This pin joins the lever of a rivet gun to its pull rod. Taking the rod's centreline as datum, the lever's two ears lie from 7.75 to 9.75 mm out on each side, with 8 mm holes in which the pin turns through 35°. The rod between them is 15 mm across and holds the pin tight in a 7.8 mm reamed seat. Coated cheeks 10 mm out on each side must not be scraped. Broken mandrels up to 2.8 mm thick pass along the rod's centreline, out of a 4 mm hole in front and into a 5.5 mm hole behind, so they have to get through the pin, and its way must point along the rod after assembly. The pull is 8 kN at proof, and 50,000 are needed each year.

Tight in the rod and free in the ears, the pin can be one plain diameter: 7.83 mm, which is 0.03 mm over the seat and 0.17 mm under the ears' holes. It is 19.5 mm long, flush with the ears, so it stays off the cheeks.

A 4.8 mm hole through the middle lets the stubs pass; its size lies between those of the holes before and behind it. Because the pin cannot turn in the rod, the hole stays in line. A 1 mm slot in one end, square to the hole, lets the press tool set its direction.

At each ear 4 kN shears 48 mm², or 83 MPa. The drilled middle is much weaker in bending, so I rely on the tight seat to take the load close to the ears. The pin is 42CrMo4, headed from wire, drilled, hardened to 50 HRC for wear in the ears, and ground.

The part in FreeCAD (millimetres):

```python
"""Cross pin."""

import FreeCAD as App
import Part
from FreeCAD import Vector

LEVER_WIDTH = 19.5
CROSS_WAY = 4.8
CROSS_HOLE, CROSS_SEAT, CROSS_TIGHT, CROSS_SLOT = 8, 7.8, 0.03, 1  # the pin turns in the ears and is pressed into the rod
CROSS_R = (CROSS_SEAT + CROSS_TIGHT) / 2

pin = Part.makeCylinder(CROSS_R, LEVER_WIDTH, Vector(0, 0, -LEVER_WIDTH / 2))
pin = pin.makeFillet(0.3, [e for e in pin.Edges if isinstance(e.Curve, Part.Circle)])

way = Part.makeCylinder(CROSS_WAY / 2, 2 * CROSS_HOLE, Vector(0, -CROSS_HOLE, 0), Vector(0, 1, 0))
pin = pin.cut(way)

# by this slot the press holds the hole in line with the rod
slot = Part.makeBox(
    CROSS_HOLE,
    CROSS_SLOT,
    2 * CROSS_SLOT,
    Vector(-CROSS_HOLE / 2, -CROSS_SLOT / 2, LEVER_WIDTH / 2 - CROSS_SLOT),
)
pin = pin.cut(slot)

result = pin
Part.show(result)
```
